- Keeps a small toothed rack upright and in mesh behind the height dial of a mower.
- Datum: the dial's axis (tail and up positive) and the rack's inner face.
- The rack slides vertically. It has a groove at -14, 2.5 mm wide and 2 mm deep, in its inner face.
- A ledge near the rack's top projects 2.6 mm inward. At the lowest cut its underside is 11 mm above the axis, and the rack must not fall further when the deck below is removed.
- The dial's pinion, 20 mm diameter, ends 0.2 mm inward of the rack's face. On the axis a 9 mm washer and a screw head turn with it, 3.7 mm deep. So does the stub of its moulding gate, on the same face, 6 mm from the axis.
- Two bosses end 0.3 mm inward of the rack's face, at (-21.5, -8) and (3, -20), for 2.9 mm screws.
- Load: the rack's own weight. Splashes and dust. 30,000 a year.

Only grams of rack have to be held, so a thin plate does it: 37 x 36 mm and 2.2 mm thick, moulded in ASA with a plain two-plate tool.

A 2 mm rib stands on its face and runs in the rack's groove with about 0.25 mm on each side. It is 35 mm long, which keeps the rack from tilting out of mesh. The plate itself stays 0.3 mm off the rack, so dust does not jam it.

The top edge lies 11 mm above the axis. There it catches the rack's ledge at the lowest cut and saves a separate stop.

A 15 mm hole lets the washer, the screw head and the stub of the pinion's gate turn freely. It is smaller than the pinion, so the plate still covers the pinion's teeth.

The part in CadQuery (millimetres):

```python
"""Rack guide. X points to the tail and Y up, both from the dial's axis; Z points outward, and the rack's inner face lies at Z = 137."""

import math
import cadquery as cq

THIN = 2.2  # small mouldings
SMALL_CLEAR_D = 3.2
RACK_Y = 141
RACK_T = 4
GUIDE_HOLE_D = 15
GUIDE_EDGE_X = 11
RACK_TOP = 24
RACK_GROOVE_X = -14
GUIDE_SCREWS = [(-21.5, -8), (3, -20)]  # from the dial's centre
CUT_LOW = 15
CUT_SET = 25


def slope(degrees):
    return math.tan(math.radians(degrees))


RACK_IN = RACK_Y - RACK_T
GUIDE_FACE, GUIDE_TOP = RACK_IN - 0.3, RACK_TOP - 3 - (CUT_SET - CUT_LOW)

plate = (
    cq.Sketch()
    .push([((GUIDE_EDGE_X - 26) / 2, (GUIDE_TOP - 25) / 2)])
    .rect(GUIDE_EDGE_X + 26, GUIDE_TOP + 25)
    .reset()
    .vertices()
    .fillet(3)
)

guide = (
    cq.Workplane("XY", origin=(0, 0, GUIDE_FACE))
    .placeSketch(plate)
    .extrude(-THIN, taper=1)
    .pushPoints([(0, 0)])
    .hole(GUIDE_HOLE_D)
    .pushPoints(GUIDE_SCREWS)
    .hole(SMALL_CLEAR_D)
)

# The rib is 2 thick at the tip and widens toward the plate.
rib_height = RACK_IN + 1.7 - GUIDE_FACE
spread = 2 * rib_height * slope(1)
rib_low, rib_high = -24, GUIDE_TOP - 0.1
rib = (
    cq.Workplane("XY", origin=(RACK_GROOVE_X, (rib_low + rib_high) / 2, GUIDE_FACE))
    .rect(2 + spread, rib_high - rib_low + spread)
    .extrude(rib_height, taper=1)
)

result = guide.union(rib)
```
